A live copper plate, 684 mm square with a 560 mm wide tab running out in front, must be kept apart from the earthed steel plate, 700 mm square, that clamps an electrolyzer stack from above. The part between them sees up to 78 V DC, 80 °C and 2,620 kN of clamp, reached at the proof pressure; as fitted the clamp is 2,394 kN, about four fifths of it outside a 548 mm square window. Measured from the centre (x right, y rear), 32 mm fluid bushes pass through it at x = ±58.5, ±175.5 and ±292.5 on y = ±294, and at (±289, ±117); they are cut to suit the copper and this part together, with 0.2 mm of end play that must never close. Forty-four 20 mm bolt sleeves pass at 58.5 mm pitch round a 643.5 mm square, and 20 mm guide pins at (-234, -321.75) and (117, 321.75). Rods at the sides leave 748 mm clear, and 50 are needed a year.

Creep is the main risk, since a sheet that flows would let the clamp go slack. If the whole 2,620 kN passes outside the window, 684² − 548² less 29,000 mm² of holes leaves 139,000 mm², and the pressure is 19 MPa. GPO-3, a glass-polyester laminate, doesn't flow under that at 80 °C. It is milled from sheet on a router.

The outline is 710 mm square, so it stands 13 mm beyond the copper and 5 mm beyond the steel. With the 11 mm thickness that makes 29 mm of surface between them. In front, where the tab runs on under the edge, 11 + 5 = 16 mm remain. The shortest way is in the sleeve holes, which are as wide in the copper and the steel: only the 11 mm of their walls, still ample for 78 V.

The thickness is held to ±0.05 mm, because any error changes the bushes' end play and the squeeze of their seals. Holes of 32.5 mm clear the bushes and 21 mm the sleeves; two of 20.3 mm locate the sheet on its pins.

The model, in build123d:

```python
"""Upper insulator."""

from build123d import *

BOLTS_A_SIDE, BOLT_PITCH = 12, 58.5
BOLT_RING = (BOLTS_A_SIDE - 1) * BOLT_PITCH / 2
SLEEVE_HOLE = 21
INSULATOR_W = 710
INSULATOR_R = 32
UPPER_INSULATOR_T = 11
TAB_W, TAB_REACH, TAB_R, TAB_ROOT_R = 560, 455, 25, 10
PIN_HOLE = 20.3
WATER_MANIFOLD, WATER_SLOT_W = 294, 14
WATER_SLOTS, WATER_SLOT_L, WATER_SLOT_PITCH = 6, 95, 101
GAS_MANIFOLD, GAS_SLOT_W, GAS_SLOT_L = 289, 6, 60
TIE_W = 7  # for other layers of the stack; this sheet has no manifold slots
PORT_PITCH, GAS_PORT_Y = 2 * BOLT_PITCH, 2 * BOLT_PITCH
BUSH_HOLE = 32.5


def row(count, pitch, about=(0,)):
    """Evenly spaced places about each of the given middles."""
    return [middle + (i - (count - 1) / 2) * pitch for middle in about for i in range(count)]


BOLT_ROW = row(BOLTS_A_SIDE, BOLT_PITCH)
BOLTS = [(x, y) for y in BOLT_ROW for x in BOLT_ROW if BOLT_RING in (abs(x), abs(y))]
PINS = [(-4 * BOLT_PITCH, -BOLT_RING), (2 * BOLT_PITCH, BOLT_RING)]  # the layers go on one way only
WATER_PORT_X, WATER_SLOT_X = row(WATER_SLOTS, PORT_PITCH), row(WATER_SLOTS, WATER_SLOT_PITCH)
GAS_SLOT_Y = (-GAS_PORT_Y, GAS_PORT_Y)
PORTS = [(x, side * WATER_MANIFOLD, (0, side, 0)) for side in (-1, 1) for x in WATER_PORT_X] + [
    (side * GAS_MANIFOLD, y, (side, 0, 0)) for side in (1, -1) for y in GAS_SLOT_Y]
RISERS = [(x, y) for x, y, _ in PORTS]


def slots(length, middles, ties):
    """Middle and length of each opening that the ties leave of a row of manifolds."""
    ends = sorted(row(2, length, middles) + row(2, TIE_W, ties))
    return [((start + end) / 2, end - start) for start, end in zip(ends[::2], ends[1::2])]


def cut_water_manifolds(ties=()):
    """The water slots, in the sketch that is being drawn."""
    for x, length in slots(WATER_SLOT_L, WATER_SLOT_X, ties):
        with Locations((x, -WATER_MANIFOLD), (x, WATER_MANIFOLD)):
            SlotOverall(length, WATER_SLOT_W, mode=Mode.SUBTRACT)


def cut_gas_manifolds(ties=()):
    """The hydrogen slots, in the sketch that is being drawn."""
    for y, length in slots(GAS_SLOT_L, GAS_SLOT_Y, ties):
        with Locations((-GAS_MANIFOLD, y), (GAS_MANIFOLD, y)):
            SlotOverall(length, GAS_SLOT_W, rotation=90, mode=Mode.SUBTRACT)


def layer_sketch(width, radius, risers=0, manifolds=False, tab=False, water_ties=(), gas_ties=()):
    """Outline of a clamped layer, with its holes for the tie bolts and guide pins."""
    with BuildSketch() as layer:
        RectangleRounded(width, width, radius)
        if tab:
            Rectangle(TAB_W, TAB_REACH, align=(Align.CENTER, Align.MAX))
            fillet(layer.vertices().sort_by_distance((0, 0, 0))[:2], TAB_ROOT_R)
            fillet(layer.vertices().group_by(Axis.Y)[0], TAB_R)
        with Locations(*BOLTS):
            Circle(SLEEVE_HOLE / 2, mode=Mode.SUBTRACT)
        with Locations(*PINS):
            Circle(PIN_HOLE / 2, mode=Mode.SUBTRACT)
        if risers:
            with Locations(*RISERS):
                Circle(risers / 2, mode=Mode.SUBTRACT)
        if manifolds:
            cut_water_manifolds(water_ties)
            cut_gas_manifolds(gas_ties)
    return layer.sketch


sketch = layer_sketch(INSULATOR_W, INSULATOR_R, risers=BUSH_HOLE)
thickness = UPPER_INSULATOR_T

with BuildPart() as part:
    extrude(sketch, amount=thickness)

result = part.part
```
